Sizes in mm along the bush's axis, measured outward from the craft's middle plane.
- A toy quadcopter rolls inside a cage that turns on two 2.0 axle ends, one on each flank. This part carries one axle end.
- The axle enters about 3 from a face at 18.6, and turns freely without oil.
- The frame's wall lies from 15.3 to 16.3. It has an open-topped notch with a round seat 4.25 across.
- Two ribs inside the frame end at 14.1, centred 2 to each side of the axis. A support lies 3 below the axis.
- The frame's upper half closes over the notch. Two ribs in it, also centred 2 to each side, end 2.15 above the axis as far out as 14.1, and 3.15 above it from there to the wall.
- A lithium cell begins at 10; the axle must never reach it.
- Loads: 10 N across the axis at the outer face; 40 N inward from the axle's tip.
- 200,000 a year.

Acetal runs dry against an axle and injection moulds to size, so it suits a bearing this small.

The barrel tapers from 4.34 to 4.27 mm, slightly more than the 4.25 mm seat, and is held by the press until the frame is closed. A 2.2 mm bore leaves 0.1 mm round the axle. The bore is blind: 3.4 mm deep on a floor of 1.1 mm, which keeps the axle off the cell. The 40 N shears that floor at 40 / (π x 2.2 x 1.1) = 5 MPa.

Behind the wall sits a 6 mm square flange, 1 mm thick. It cannot pull out through the notch, rests on the support below, and passes the inward push to the two ribs behind it. In a landing the cross load points up, toward the notch's open top; the upper half's ribs, 0.15 mm above the flange, then keep the bush in.

The cross load bends the barrel where it leaves the flange: 10 N x 3.5 mm over a modulus of 7.3 mm³ is 5 MPa. The outer edge is rounded, and the bore has a small lead-in.

The part in build123d (millimetres):

```python
"""Pivot bush. Takes the 2 mm axle of the rolling cage in a blind bore, whose floor keeps it off the cell; its axis is z, which points outward from the flange's inner face, 14.1 from the craft's middle plane."""

import math
from build123d import *

WALL = 1
DRAFT = 1
PIVOT_D = 4.3
PIVOT_BORE = 2.2
PIVOT_END = 18.6
FLANGE = 6
FLANGE_Y = 14.1
PIVOT_FLOOR = 1.1
UP = (Align.CENTER, Align.CENTER, Align.MIN)


def post(x, y, d, z0, z1, draft=DRAFT):
    """A round boss that narrows from z0 toward z1."""
    height = abs(z1 - z0)
    return Solid.make_cone(d / 2, d / 2 - height * math.tan(math.radians(draft)), height, Plane((x, y, z0), z_dir=(0, 0, z1 - z0)))


length = PIVOT_END - FLANGE_Y
with BuildPart() as bush:
    Box(FLANGE, FLANGE, WALL, align=UP)
    chamfer(bush.edges().filter_by(Axis.Z), 0.4)
    add(post(0, 0, PIVOT_D + 0.04, WALL, length, 0.6))
    fillet(bush.edges().group_by(Axis.Z)[-1], 0.45)
    with Locations((0, 0, length)):
        Hole(PIVOT_BORE / 2, length - PIVOT_FLOOR)
    chamfer(bush.edges().filter_by(GeomType.CIRCLE).group_by(Axis.Z)[-1].sort_by(SortBy.RADIUS)[0], 0.15)

result = bush.part
```
